A benchtop robot that carries microplates turns on this fixed base. Heights count from the bench; 200 a year.
- Bench bolts: M6 from below, four on a 334 mm circle.
- Bearing: outer ring 120 mm, underside at 17.5 mm, eight M5 on 105 mm.
- Fixed gear: bore 216 mm, underside at 20 mm, six M4 on 231 mm. A pinion circles it to 154.5 mm radius, down to 15.8 mm.
- Nest post: face at 9 mm, central M4 from below, two 3 mm dowels 14 mm apart.
- Three sockets and a fuse holder, all M12, in the rim, 22 mm apart, wired to the centre.
- Racks: M6, 45 mm either side of each bench bolt, 164 mm out.
- The deck turns at 30.5 mm.
- Tipping: 247 N from a stalled lift × 0.6 m = 148 Nm.
- Spilled liquid must drain.
- Robot 25 kg at most; the rest takes 16 kg.

The base must hold a turning robot against 148 Nm and let spills out again. I mill it from 6061-T6. Its floor, 14.5 mm thick and 312 mm across, weighs about 3.0 kg in aluminium and 8.7 kg in steel. The whole base weighs about 4.8 kg in aluminium and 14 kg in steel, and steel would break the 25 kg limit: 16 + 14 = 30 kg.

The bench threads are 14 mm deep, in solid feet of the full 29.5 mm height. Tipping loads a bolt with at most 148 / 0.334 = 443 N.

The bearing lies in a 120.05 mm recess and the gear on a 215.9 mm spigot. Both open upward, so one set-up cuts them on one axis. The trough clears the pinion by 1.5 mm at the wall and 1.3 mm at the floor.

A 14 mm wide duct takes the wires outward. It ends in a sump 3 mm deeper, where the wall is thinned to 3 mm for the sockets. Three 4 mm drains leave at the sump's floor. Pockets beside the feet leave 6 mm ledges for the rack bolts.

The part in CadQuery (millimetres):

```python
"""Base."""

import math

import cadquery as cq

BASE_D, BASE_H, FLAT, FOOT_W, RELIEF_H, POCKET_Z = 360, 29.5, 177.5, 51, 5, 11
WELL_Z = 19
SEAT_Z = 17.5
TROUGH_Z = 14.5
DUCT_Z = 9
SUMP_Z = 6
GEAR_Z = 20
GEAR_BORE = 216
PORT_FLAT = 173.5
PORT_WALL = 3
PORT_Z = 14
PORTS = -45
SOCKETS = [(x, PORT_Z) for x in (-33, -11, 11, 33)]  # fuse, supply, bus, stop
DRAINS = [(x, SUMP_Z + 2.1) for x in (-22, 0, 22)]
PITCH = {4: 0.7, 5: 0.8}
FOOT_DOWELS = [(-7, 0), (7, 0)]


def turned(body, angle):
    return body.rotate((0, 0, 0), (0, 0, 1), angle)


def prism(points, z0, z1):
    """An extruded polygon; a third number rounds that corner."""
    body = cq.Workplane("XY", origin=(0, 0, z0)).polyline([p[:2] for p in points]).close().extrude(z1 - z0)
    for x, y, r in (p for p in points if len(p) > 2):
        corner = cq.selectors.NearestToPointSelector((x, y, (z0 + z1) / 2))
        body = body.edges("|Z").edges(corner).fillet(r)
    return body


def disc(d, z0, z1):
    return cq.Workplane("XY", origin=(0, 0, z0)).circle(d / 2).extrude(z1 - z0)


def both(half):
    """An outline from its right half."""
    return half + [(-x, *rest) for x, *rest in half[::-1] if x]


def blind(places, d, depth, core, more):
    """A tapped or reamed hole over its deeper drilled core."""
    end = -depth - more
    hole = (
        cq.Workplane("XZ")
        .polyline([(0, 0), (d / 2, 0), (d / 2, -depth), (core / 2, -depth), (core / 2, end), (0, end - 0.3 * core)])
        .close()
        .revolve(360, (0, 0, 0), (0, 1, 0))
        .val()
    )
    return places.eachpoint(lambda place: hole.moved(place), True)


def tap(places, d, length):
    """Threads that go two pitches past the screw's tip, drilled two more."""
    return blind(places, d, length + 2 * PITCH[d], d - PITCH[d], 2 * PITCH[d])


base = disc(BASE_D, 0, BASE_H)
flat = cq.Workplane("XY").box(80, 190 - FLAT, BASE_H, centered=(True, False, False)).translate((0, -190, 0))
for turn in (0, 90, 180, 270, -45):  # faces of the feet, label flat
    base = base.cut(turned(flat, turn))
port_flat = cq.Workplane("XY").box(100, 190 - PORT_FLAT, BASE_H, centered=(True, False, False)).translate((0, PORT_FLAT, 0))
base = base.cut(turned(port_flat, PORTS))

for turn in range(0, 360, 90):
    for s in (-1, 1):
        foot = s * FOOT_W / 2
        pocket = prism([(foot, -190), (foot, -166, 5.5), (s * 37, -166, 2), (s * 37, -155, 6), (s * 66, -155, 7), (s * 66, -190)], POCKET_Z, BASE_H)
        relief = prism([(foot, -190), (foot, -154, 7), (s * 110, -154), (s * 110, -190)], 0, RELIEF_H)
        rack_hole = disc(6.6, 0, POCKET_Z).translate((s * 45, -164, 0))  # for the racks
        for tool in (pocket, relief, rack_hole):
            base = base.cut(turned(tool, turn))
base = (
    base.edges("|Z")
    .filter(lambda e: e.Length() < BASE_H - 1 and math.hypot(e.Center().x, e.Center().y) > FLAT)
    .fillet(1)
)

# M6 bench bolts go up into the feet
base = base.cut(blind(cq.Workplane("XY").workplane(invert=True).polarArray(334 / 2, 0, 360, 4), 6, 14, 5, 3))

base = (
    base.cut(disc(312, TROUGH_Z, BASE_H))  # drive well
    .union(disc(243, TROUGH_Z, GEAR_Z))
    .union(disc(GEAR_BORE - 0.1, GEAR_Z, GEAR_Z + 3))
    .cut(disc(204, WELL_Z, BASE_H))
    .cut(disc(120.05, SEAT_Z, WELL_Z))
    .cut(disc(92, DUCT_Z, WELL_Z))
)

sump = [(47.5, 130, 7), (47.5, PORT_FLAT - PORT_WALL, 5.5)]
base = base.cut(turned(prism(both([(7, 0), (7, 130, 6), *sump]), DUCT_Z, BASE_H), PORTS))  # wire duct
base = base.cut(turned(prism(both(sump), SUMP_Z, DUCT_Z), PORTS))
for d, places in ((12.2, SOCKETS), (4, DRAINS)):
    holes = cq.Workplane("XZ", origin=(0, PORT_FLAT, 0)).pushPoints(places).circle(d / 2).extrude(PORT_WALL)
    base = base.cut(turned(holes, PORTS))

# Bearing screws, gear screws
base = base.cut(tap(cq.Workplane("XY", origin=(0, 0, SEAT_Z + 9.6)).polarArray(105 / 2, 22.5, 360, 8), 5, 20))
base = base.cut(tap(cq.Workplane("XY", origin=(0, 0, GEAR_Z + 3.6)).polarArray(231 / 2, 15, 360, 6), 4, 12))

# Post screw, counterbored from below
base = base.cut(disc(8, 0, 5)).cut(disc(4.5, 5, DUCT_Z))

# Dowel holes
base = base.cut(blind(cq.Workplane("XY", origin=(0, 0, DUCT_Z)).pushPoints(FOOT_DOWELS), 3.02, 4.5, 2.9, 0.6))

result = base
```
